Needed: the gear that turns a toy car's drive through 90 degrees and passes it on. It spins free on a fixed 3 mm steel pin. Positions are along the pin from the car's middle, left positive.
- Input: a 10-tooth pinion, module 0.5, 6.2 mm over its tips. Its axis crosses the pin's at right angles at position 0, and its teeth lie 4.2 to 10.2 mm from the pin. Reduction 3.6 to 1.
- Output: a 42-tooth spur gear, module 0.5, shifted by -0.3, on a shaft 13.5 mm away, its face from -1.6 to 0.9. Reduction 3.5 to 1.
- A spacer ring supports the back at -5; the next gear on the pin starts at 3.7.
- A bush 7.1 mm across sits on the output gear's shaft from -9.9 to -1.7; this gear's rim must clear it.
- Input torque at stall 1.6 mN m; about 5,000 rpm at the pinion.
- It runs dry. 100,000 a year.

A reduction of 3.6 from ten teeth gives 36 crown teeth, and 3.5 into 42 gives a 12-tooth pinion. I mould both as one acetal piece, so no joint has to carry the 5.8 mN m between them.

The crown teeth stand on a 1.7 mm disc between about 8.5 and 9.7 mm radius, inside the reach of the motor pinion. They are 1.05 mm high. The pinion's tips pass 0.2 mm above the disc, which leaves 0.85 mm of engagement. Higher teeth would come closer to the large spur gear, whose face is 0.65 mm away.

The spur pinion is shifted by +0.3, which matches its mate's -0.3 and thickens the roots of so few teeth. It runs on to 3.4, so the bore is 8.4 mm long and steadies the disc on the pin with 0.12 mm of play. The back is flat, to run on its ring.

CAD program (FreeCAD, mm):

```python
"""Crown gear. Z = 0 is its back, at position -5 on the pin; Z points left."""

import FreeCAD as App
import Part
from FreeCAD import Vector
from math import acos, cos, degrees, radians, sin, tan

MODULE, PRESSURE_ANGLE, SHIFT, BACKLASH, ADDENDUM, WHEEL_ADDENDUM = 0.5, 20, 0.3, 0.1, 0.9, 1
CROWN_TEETH = 36
SMALL_TEETH = 12
PIN_D = 3
GEAR_PLAY = 0.12
CROWN_DISC = 1.7
CROWN_FACE = (8.5, 9.7)
CROWN_Z = (-5, 3.4)


def polar(r, angle):
    return Vector(r * cos(radians(angle)), r * sin(radians(angle)), 0)


def gear_outline(teeth, shift):
    """Involute teeth, one of them on the X axis."""
    pitch_r, alpha = MODULE * teeth / 2, radians(PRESSURE_ANGLE)
    base, tip, root = pitch_r * cos(alpha), pitch_r + MODULE * (shift + (ADDENDUM if shift > 0 else WHEEL_ADDENDUM)), pitch_r - MODULE * (1.25 - shift)
    thick = MODULE * (radians(90) + 2 * shift * tan(alpha)) - BACKLASH / 2

    def half(r):
        a = acos(min(base / r, 1))
        return degrees(thick / 2 / pitch_r + tan(alpha) - alpha - tan(a) + a)

    start = max(base, root)
    radii, edges = (start, (start + tip) / 2, tip), []
    for k in range(teeth):
        at, following = k * 360 / teeth, (k + 1) * 360 / teeth
        rise, fall = [polar(r, at - half(r)) for r in radii], [polar(r, at + half(r)) for r in radii[::-1]]
        floor = [polar(root, at + half(start)), polar(root, following - half(start))]
        edges += [Part.Arc(*rise).toShape(), Part.makeLine(rise[-1], fall[0]), Part.Arc(*fall).toShape()]
        if start > root:
            edges.append(Part.makeLine(fall[-1], floor[0]))
        edges.append(Part.makeLine(*floor))
        if start > root:
            edges.append(Part.makeLine(floor[1], polar(start, following - half(start))))
    return Part.Face(Part.Wire(edges))


length, depth = CROWN_Z[1] - CROWN_Z[0], MODULE * (1.3 + ADDENDUM - 0.1)
disc = Part.makeCylinder(CROWN_FACE[1], CROWN_DISC)

pinion = gear_outline(SMALL_TEETH, SHIFT).translated(Vector(0, 0, CROWN_DISC))
pinion = pinion.extrude(Vector(0, 0, length - CROWN_DISC))

profile = [(-0.56, CROWN_DISC), (0.56, CROWN_DISC), (0.13, CROWN_DISC + depth), (-0.13, CROWN_DISC + depth)]
points = [Vector(CROWN_FACE[0], y, z) for y, z in profile]
tooth = Part.Face(Part.makePolygon(points + points[:1]))
tooth = tooth.extrude(Vector(CROWN_FACE[1] - CROWN_FACE[0] - 0.05, 0, 0))
crown = [tooth.rotated(Vector(0, 0, 0), Vector(0, 0, 1), k * 360 / CROWN_TEETH) for k in range(CROWN_TEETH)]

gear = disc.multiFuse([pinion] + crown).removeSplitter()
result = gear.cut(Part.makeCylinder((PIN_D + GEAR_PLAY) / 2, length))
Part.show(result)
```
